This block carries the barrel of any syringe on a pump's steel deck and takes the drive's thrust. x runs from the face that the barrel's flange bears on, toward the tip; y is from the syringe's axis, front negative; z is from the deck.

- Barrels: 6 to 32 mm outside, laid in from above.
- Thrust: 156 N on the flange, against a pull of about 260 N from the drive screw.
- Screw at y 32, z 16: a bush 8 mm outside, 4 mm long, with 12 mm thrust bearings on both sides of the wall.
- Rods, 6 mm, at y ±17.5, z 16, ending at x 9.
- A stop collar is clamped on the front rod. The drive runs up against it, and so pushes this rod toward the tip.
- The collar's 2 mm hex key is kept in a hole in the rear wall, at x 35, z 3.5.
- An 18 mm pulley turns on the screw at x 12 to 24; its belt leaves downward.
- A clamp's 7.5 mm stem slides at x 25.5, y -24.5, pulled down by a spring 10 mm across. Its 15 mm wide arm must reach a 6 mm barrel.
- A flange retainer is locked by M4 screws at x 7, z 24.5, front and rear.
- 3,000 a year.

A 90-degree V centres every barrel on one plane. Its bottom is at z 14.5, and a 32 mm barrel touches it at z 25.8, so a height of 31 mm is enough. A slot 16 mm wide, down to z 18, lets the clamp's arm reach the smallest barrel.

The pulley needs a hollow block that is open below, which also suits moulding: PA6-GF30, walls of 3 mm, 1 degree of draft, cored from the side the deck hides. The wall behind the flange is 4 mm, as long as the screw's bush. Flange and screw load this same wall, so the thrust closes here and the deck sees little of it. Rod and screw bores are reamed in one jig. Ribs at x 9 stop the rods.

The stem runs in a guide 16 mm long, and below it a tube with a 10.6 mm bore reaches 22 mm under the deck to house the top of the spring. The M4 screws go into metal inserts in flat recesses, because users turn them daily. Three bosses take screws from under the deck.

CAD program (CadQuery, mm):

```python
"""Holder. The V block, hollow from below: it carries the screw's thrust bearings and covers the pulley."""

from math import radians, sqrt, tan
import cadquery as cq

ROD_Y = 17.5
ROD_Z = 16
SCREW_Y = 32
ROD_X = -104
ROD_L = 168
ROD_SEAT = 5.97
DRAFT = 1
WALL = 3
RIB = 1.4
BEARING_D = 8
THRUST_BEARING = (5, 12, 4)
THRUST_SEAT = 4.3
PILOT_D, BOSS_D = 3.6, 8.4  # for the 4.2 screws
HOLDER_X, HOLDER_L, HOLDER_Y, HOLDER_H, THRUST_WALL, VEE_Z = 55, 51, (-35, 46), 31, 4, 14.5
HOLDER_SCREWS = [(13, 9), (42, 37), (42, -26)]
SLOT_W, SLOT_Z, SLOT_END = 16, 18, 9.5
EAR_Z, EAR_L, EAR_RECESS, THUMB_AT, INSERT = 17.5, 15.5, 1.5, (7, 24.5), (5, 6)
KEY_HOLE_AT = (35, 3.5)
KEY_HOLE = 2.25
EAR_Y = (HOLDER_Y[0] + EAR_RECESS, HOLDER_Y[1] - EAR_RECESS)
STEM_AT = (25.5, -24.5)
GUIDE_D, TUBE_D, TUBE_BORE, TUBE_Z, SEAT_Z = 8, 13.6, 10.6, -22, 2  # the stem's guide and the spring's tube


def span(u0, u1, v0, v1, radius):
    """A rectangle between its edges."""
    return (
        cq.Sketch()
        .push([((u0 + u1) / 2, (v0 + v1) / 2)])
        .rect(abs(u1 - u0), abs(v1 - v0))
        .reset()
        .vertices()
        .fillet(radius)
    )


def block(x0, x1, y0, y1, z, height, taper):
    """A block between its edges, upward from z; it widens if the taper is negative."""
    length, width = abs(x1 - x0), abs(y1 - y0)
    inset = 2 * height * tan(radians(taper))
    return (
        cq.Workplane("XY", origin=((x0 + x1) / 2, (y0 + y1) / 2, z))
        .rect(length, width)
        .workplane(offset=height)
        .rect(length - inset, width - inset)
        .loft()
    )


def vee(bottom, half, rise):
    """A V that opens upward from its point."""
    return (
        cq.Workplane("YZ")
        .polyline([(0, bottom), (half, bottom + rise), (-half, bottom + rise)])
        .close()
        .extrude(HOLDER_L, both=True)
    )


def cone(r0, r1, height, x, y, z=0):
    """An upright cone, from r0 at its foot to r1 at its top."""
    return cq.Workplane(obj=cq.Solid.makeCone(r0, r1, height, cq.Vector(x, y, z)))


def cored(d, depth, x, y, z=0):
    """A hole with draft, d at its mouth: upward from its place."""
    return cone(d / 2, d / 2 - depth * tan(radians(DRAFT / 2)), depth, x, y, z)


def holder_body(wall=0):
    """The holder's outer shape, or the room so far inside it."""
    outline = span(-5, HOLDER_L - wall, HOLDER_Y[0] + wall, HOLDER_Y[1] - wall, 1 if wall else 2.5)
    body = cq.Workplane("XY").placeSketch(outline).extrude(HOLDER_H - wall, taper=DRAFT)
    if not wall:
        body = body.faces(">Z").edges().fillet(1)
    body = body.cut(vee(VEE_Z - wall * sqrt(2), 30, 30))
    body = body.cut(
        block(
            STEM_AT[0] - SLOT_W / 2 - wall,
            STEM_AT[0] + SLOT_W / 2 + wall,
            HOLDER_Y[0] - 5,
            SLOT_END + wall,
            SLOT_Z - wall,
            HOLDER_H,
            -DRAFT,
        )
    )
    # the thrust wall's face, with draft on the inside
    face_x = wall * THRUST_WALL / WALL
    lean = HOLDER_H * tan(radians(DRAFT / 2)) if wall else 0
    behind = (
        cq.Workplane("XZ")
        .polyline(
            [
                (-10, ROD_Z - HOLDER_H),
                (face_x - lean, ROD_Z - HOLDER_H),
                (face_x + lean, ROD_Z + HOLDER_H),
                (-10, ROD_Z + HOLDER_H),
            ]
        )
        .close()
        .extrude(100, both=True)
    )
    return body.cut(behind)


def ear_recess(side):
    """The flat seat of the retainer's front (0) or rear (1) ear."""
    return (
        cq.Workplane("XZ", origin=(0, EAR_Y[side], 0))
        .placeSketch(span(-5, EAR_L + 1.5, EAR_Z - 0.5, HOLDER_H + 5, 3))
        .extrude(30 * (1 - 2 * side))
    )


# a square seat for the inner thrust bearing
low, high = ROD_Z - THRUST_BEARING[1] / 2, ROD_Z + THRUST_BEARING[1] / 2
inside = (
    cq.Workplane("XZ", origin=(0, SCREW_Y, 0))
    .polyline([(0, low), (THRUST_SEAT, low), (THRUST_SEAT, high), (THRUST_SEAT + 0.2, HOLDER_H), (0, HOLDER_H)])
    .close()
    .extrude(THRUST_BEARING[1] / 2 + 0.5, both=True)
)
for x, y in HOLDER_SCREWS:
    inside = inside.union(cone(BOSS_D / 2 - 0.15, BOSS_D / 2 + 0.15, HOLDER_H, x, y))
for x, y in HOLDER_SCREWS[1:]:
    inside = inside.union(block(x, HOLDER_L, y - RIB / 2, y + RIB / 2, 1, HOLDER_H, -DRAFT / 2))
for y in (-ROD_Y, ROD_Y):  # the rods' stops; the front one leads the collar's force into the slot's floor
    inside = inside.union(
        block(
            ROD_X + ROD_L - HOLDER_X + 0.05,
            STEM_AT[0] - SLOT_W / 2 - 1.5,
            y - 1,
            y + 1,
            ROD_Z - 4,
            HOLDER_H,
            -DRAFT / 2,
        )
    )
for y, inward in zip(EAR_Y, (1, -1)):
    inside = inside.union(
        block(
            1,
            THUMB_AT[0] + 4.2,
            y - inward * 2,
            y + inward * (INSERT[1] + 0.5),
            THUMB_AT[1] - 4,
            HOLDER_H,
            -DRAFT,
        )
    )
inside = inside.intersect(holder_body(WALL - 0.5))

holder = holder_body().cut(holder_body(WALL)).union(inside)

# the front wall is eased round the tube, and a rib ties the two
holder = holder.cut(cone(TUBE_D / 2 + 1.8, TUBE_D / 2 + 1.5, SLOT_Z - WALL, *STEM_AT))
holder = holder.union(
    block(
        STEM_AT[0] - RIB / 2,
        STEM_AT[0] + RIB / 2,
        HOLDER_Y[0] + 1.5,
        STEM_AT[1],
        1,
        SLOT_Z - WALL,
        -DRAFT,
    )
)
holder = (
    holder.union(cone(TUBE_D / 2 - 0.25, TUBE_D / 2 + 0.2, SLOT_Z - TUBE_Z - 1, *STEM_AT, TUBE_Z))
    .cut(cone(TUBE_BORE / 2 + 0.15, TUBE_BORE / 2 - 0.15, SEAT_Z - TUBE_Z, *STEM_AT, TUBE_Z))
    .cut(cored(GUIDE_D, SLOT_Z - SEAT_Z, *STEM_AT, SEAT_Z))
)
for x, y in HOLDER_SCREWS:
    holder = holder.cut(cored(PILOT_D, min(HOLDER_H - WALL, VEE_Z + abs(y) - 6), x, y))

for side, y in enumerate(EAR_Y):
    insert_hole = (
        cq.Workplane("XZ", origin=(0, y, 0))
        .moveTo(*THUMB_AT)
        .circle(INSERT[0] / 2)
        .extrude((INSERT[1] + 1) * (2 * side - 1))
    )
    holder = holder.cut(ear_recess(side)).cut(insert_hole)

key_hole = (
    cq.Workplane("XZ", origin=(0, HOLDER_Y[1], 0))
    .moveTo(*KEY_HOLE_AT)
    .circle(KEY_HOLE / 2)
    .extrude(WALL + 1)
)
rod_seats = (
    cq.Workplane("YZ")
    .pushPoints([(-ROD_Y, ROD_Z), (ROD_Y, ROD_Z)])
    .circle(ROD_SEAT / 2)
    .extrude(THRUST_WALL + 1)
)
screw_hole = cq.Workplane("YZ").moveTo(SCREW_Y, ROD_Z).circle(BEARING_D / 2).extrude(THRUST_WALL + 1)
holder = holder.cut(key_hole).cut(rod_seats).cut(screw_hole)

result = holder
```
